Design the hollow motor shaft of a robot's leg joint. It takes torque from the motor's rotor to the reducer's wave generator, and the brake holds it.

Seats, in mm from the wave generator's end:
- 0 to 13.7: wave generator, bore 29, two flats 28 apart
- 14.2 to 17.2: lip seal for a 30 shaft, with grease on the generator's side
- 17.5 to 21.5: ball bearing, bore 30
- 25.5 to 28.8: brake disc, bore 32, two flats 31 apart
- 30 to 48: rotor ring, bore 51
- 50.6 to 54.6: ball bearing, bore 30
- 56.5 to 57.9: encoder ring, bore 29

The brake's body ends at 28.5 and leaves a 40 mm bore. A 20 mm tube, which turns slowly with the joint's output, passes through the shaft without contact.

Torque is 3.9 N m at peak, speed 1600 rpm. 300 a year.

Seven parts sit on 58 mm of shaft, so the order of diameters is the design. From the wave generator's end the seats rise from 28.97 to 30.01, 31.97 and a 53 mm collar. Each part passes the smaller seats. The front bearing stops at the next step, and the wave generator is glued against its own. Rotor, rear bearing and encoder ring go on from the other end.

The seal's lip runs on the shaft itself, so I turn it from 420 stainless, harden it and grind the seats. Bearing seats are 0.01 mm over size for a light press; the others are 0.03 under, for adhesive.

Flats 0.5 mm deep drive the wave generator and the brake disc. Strength isn't the issue: at 3.9 N m the thinnest section sees about 1 MPa. The 22 mm bore leaves 1 mm round the tube.

The collar is 1 mm thick and starts at 29, just behind the brake. Under the rotor the shaft is solid down to the bore. That is simple to turn, but costs some inertia.

The model, in CadQuery:

```python
"""Rotor shaft 32. z runs from the face of the joint's gear case, so the wave generator's end, from which the seats are counted, lies at z = 42.3."""

import math
import cadquery as cq

FIT = 0.03
BEARING_GRIP = 0.01
LEAD = 0.3
FAR = 600


def chamfered(profile):
    """A turned profile (radius, z) in which each corner (radius, z, chamfer) has become two."""
    points = []
    for k, p in enumerate(profile):
        if len(p) < 3:
            points.append(p)
            continue
        for q in (profile[k - 1], profile[(k + 1) % len(profile)]):
            share = p[2] / math.dist(p[:2], q[:2])
            points.append((p[0] + (q[0] - p[0]) * share, p[1] + (q[1] - p[1]) * share))
    return points


# A frameless motor with the brake and bearings that go with it.
stack = 18
length = 29
motor_bore = 51
journal = 30
shaft_bore = 22
brake_length = 11
overhang = (length - stack) / 2

BEARING_W = 4
SEAL_W = 3
SHIELD_PLATE, SHIELD_BOSS = 2, 3.6
FLAT = 0.5  # depth of the rotor shaft's flats, for wave generator and brake hub

spline_z = 42.3
spline_width = 14
floor = 3.5  # of the motor housing
floor_z = spline_z + spline_width
brake_z = floor_z + floor
stack_z = brake_z + brake_length + 1.5  # the brake reaches in under the end windings
shield_z = stack_z + stack + overhang + 0.7

# Radius, start and end of the ground seats for wave generator, seal with front bearing, brake hub, rotor, rear bearing and encoder ring.
nose, stop, ring_z = floor_z - 0.3, floor_z + SEAL_W + 0.5 + BEARING_W, shield_z + SHIELD_PLATE + 0.3
cam = ((journal - 1 - FIT) / 2, spline_z, nose)
front = ((journal + BEARING_GRIP) / 2, nose, stop)
brake = ((journal + 2 - FIT) / 2, stop, stack_z - 1)
rotor = ((motor_bore - FIT) / 2, stack_z, stack_z + stack)
rear = ((journal + BEARING_GRIP) / 2, shield_z - SHIELD_BOSS, ring_z)
encoder = ((journal - 1 - FIT) / 2, ring_z, ring_z + 1.4)

bore, collar, neck = shaft_bore / 2, motor_bore / 2 + 1, journal / 2 + 1
profile = chamfered([
    (bore, cam[1]),
    (cam[0], cam[1], LEAD), (cam[0], cam[2]),
    (front[0], front[1], 0.2), (front[0], front[2]),
    (brake[0], brake[1], 0.2), (brake[0], brake[2]),
    (collar, brake[2]), (collar, rotor[1]),
    (rotor[0], rotor[1]), (rotor[0], rotor[2], LEAD),
    (neck, rotor[2]), (neck, rear[1]),
    (rear[0], rear[1]), (rear[0], rear[2], 0.2),
    (encoder[0], encoder[1]), (encoder[0], encoder[2]),
    (bore, encoder[2]),
])

shaft = cq.Workplane("XZ").polyline(profile).close().revolve(360, (0, 0, 0), (0, 1, 0))

for r, start, end in (cam, brake):
    x = r - FLAT + FAR / 2
    flats = (
        cq.Workplane("XY", origin=(0, 0, start))
        .pushPoints([(x, 0), (-x, 0)])
        .rect(FAR, 2 * FAR)
        .extrude(end - start)
    )
    shaft = shaft.cut(flats)

result = shaft
```
